A battery charger is taped to the back wall inside a switch cabinet. Tape can peel with years of warmth, so a second piece must keep the charger against the wall. The air inside may reach 55 °C.

The charger is a box 36 mm wide, 86 mm high and 32 mm deep, and weighs 120 g, or 1.2 N. Take its front right edge at mid-height as datum. On the left only 3.1 mm separates it from the cabinet's side wall, and no tool gets in there. On the right, a steel mounting plate begins 2 mm from the charger, its face 25 mm behind the charger's front. The plate has an M4 thread 8 mm from the charger's side, at mid-height. Power leads run down the plate from 15 mm onward. Below the charger the wall is clear for 86 mm, down to the cabinet's floor.

The charger must come out from the front for replacement, and it needs air over most of its surface. Quantity: 3,000 a year.

There is a thread on the right of the charger and no tool access on the left, so the strap hooks round the left side and takes one screw on the right. It is a 24 mm wide strip of 0.91 mm DC01, laser cut, bent four times and powder coated against rust.

From the screw, the foot runs along the plate to the charger, and the strap comes forward along the box. It crosses the front and turns 9.5 mm back along the left side. That lip keeps the charger from shifting out sideways. The tape carries its weight, but if it lets go altogether, a plain strap lets the box slide down: after 55 mm its top is below the strap and nothing keeps it on the wall. So a tongue 12 mm wide runs 32 mm down from the strap's lower edge and turns 20 mm back under the box, past the middle of its depth, to carry the 1.2 N. It lies 1 mm below the box, whose edge thus stays clear of the bend's 0.91 mm inside radius. It stands 3 mm right of the box's middle, to pass an earth stud on the cabinet's side wall as the strap goes in. The weight hangs 26 mm left of the screw, and the tightened screw holds these 0.03 N·m by friction. The lip stands 0.45 mm off the box and leaves 1.7 mm to the cabinet wall, so it slides in from the front.

The foot ends 14 mm from the charger, short of the power leads. Its 4.5 mm hole gives the M4 screw a little play. At 24 mm wide, the strap leaves 62 of the charger's 86 mm of height open to the air, but for the tongue's 12 mm of width.

The part in CadQuery (millimetres):

```python
"""Charger strap.

x runs to the right from the cabinet's middle, y back from its front, z up from the charger's mid-height.
The datum, the charger's front right edge at mid-height, is at x = -85, y = 107.09, z = 0.
"""

import cadquery as cq

DEPTH = 140
SHEET, HEAVY = 0.91, 1.52  # 20 and 16 gauge; every bend has one thickness as its inside radius
HALF = SHEET / 2
BACK_Y = DEPTH - SHEET
STUD_FLANGE = 0.8
NUT_H = 4.7
PLATE_Y = BACK_Y - STUD_FLANGE - NUT_H - HEAVY
CHARGER_X = -103
CHARGER_Z = 138
CHARGER_W = 36
CHARGER_H = 86
CHARGER_DEPTH = 32
STRAP_W, STRAP_SCREW = 24, (-77, CHARGER_Z)
TONGUE_X, TONGUE_W, TONGUE_L = -100, 12, 20  # right of the charger's middle, to pass the earth stud
TONGUE_GAP = 1  # keeps the charger's edge out of the bend

right, left, front = CHARGER_X + CHARGER_W / 2 + HALF, CHARGER_X - CHARGER_W / 2 - SHEET, BACK_Y - CHARGER_DEPTH - HALF
end = STRAP_SCREW[0] + 6

strap = (
    cq.Workplane("XY")
    .polyline([
        (end, PLATE_Y),
        (right - HALF, PLATE_Y),
        (right - HALF, front + HALF),
        (left + HALF, front + HALF),
        (left + HALF, front + 10),
        (left - HALF, front + 10),
        (left - HALF, front - HALF),
        (right + HALF, front - HALF),
        (right + HALF, PLATE_Y - SHEET),
        (end, PLATE_Y - SHEET),
    ])
    .close()
    .extrude(STRAP_W / 2, both=True)
)

# Inside and outside radii of the three upright bends
bends = [
    (right + HALF, PLATE_Y - SHEET, SHEET),
    (right - HALF, front + HALF, SHEET),
    (left + HALF, front + HALF, SHEET),
    (right - HALF, PLATE_Y, 2 * SHEET),
    (right + HALF, front - HALF, 2 * SHEET),
    (left - HALF, front - HALF, 2 * SHEET),
]
for x, y, radius in bends:
    strap = strap.edges("|Z").edges(cq.selectors.NearestToPointSelector((x, y, 0))).fillet(radius)

# The tongue carries the charger if its tape lets go
seat = -CHARGER_H / 2 - TONGUE_GAP
tongue = (
    cq.Workplane("YZ", origin=(TONGUE_X, 0, 0))
    .polyline([
        (front - HALF, -STRAP_W / 2),
        (front + HALF, -STRAP_W / 2),
        (front + HALF, seat),
        (front + HALF + TONGUE_L, seat),
        (front + HALF + TONGUE_L, seat - SHEET),
        (front - HALF, seat - SHEET),
    ])
    .close()
    .extrude(TONGUE_W / 2, both=True)
)
for y, z, radius in [(front + HALF, seat, SHEET), (front - HALF, seat - SHEET, 2 * SHEET)]:
    tongue = tongue.edges("|X").edges(cq.selectors.NearestToPointSelector((TONGUE_X, y, z))).fillet(radius)

screw_hole = cq.Workplane("XZ", origin=(STRAP_SCREW[0], PLATE_Y, 0)).circle(4.5 / 2).extrude(SHEET)

result = strap.union(tongue).cut(screw_hole)
```
